Behind the goods on a stacker's forks stands a frame that keeps boxes from falling toward the mast. This part is one of its upright bars.
- It fills the gap between a rail, whose top is at 620 mm, and the frame's top bar, whose underside is at 926 mm above the floor with the forks down
- The rail is 30 mm deep from front to back, the top bar 35 mm
- Load: 400 kg of loose upper layers, braked at 1.2 m/s², push 480 N. One bar may take it all at mid-height
- The sensors and the technician should see past it
- 750 a year, knocked about by pallets

The bar is loaded from the front and should hide little, so it stands edge-on: flat bar 30 mm deep and only 8 mm wide. The depth matches the rail and stays within the top bar, so nothing sticks out to catch a box.

It is sawn square to 306 mm, the whole gap, and welded at both ends. No holes or bends are needed, and a saw stop keeps all the bars alike.

With 480 N at the middle and the ends taken as free to turn, it bends with 480 x 306 / 4 = 37 N m. The section's modulus is 1,200 mm³, so the stress is 31 MPa. S235 has plenty left for a pallet's corner, and a bent bar can be straightened cold.

The model, in CadQuery:

```python
"""Backrest slat, upright along z. z = 0 is its lower end, on the rail's top, 620 mm above the floor with the forks down."""

import cadquery as cq

REST_T = 10
REST_TOP = 936
REST_RAIL_Z = 612
SLAT_T = 8
SLAT_DEEP = 30

SLAT_L = REST_TOP - REST_T - REST_RAIL_Z - SLAT_T

result = cq.Workplane("XY").box(SLAT_DEEP, SLAT_T, SLAT_L, centered=(True, True, False))
```
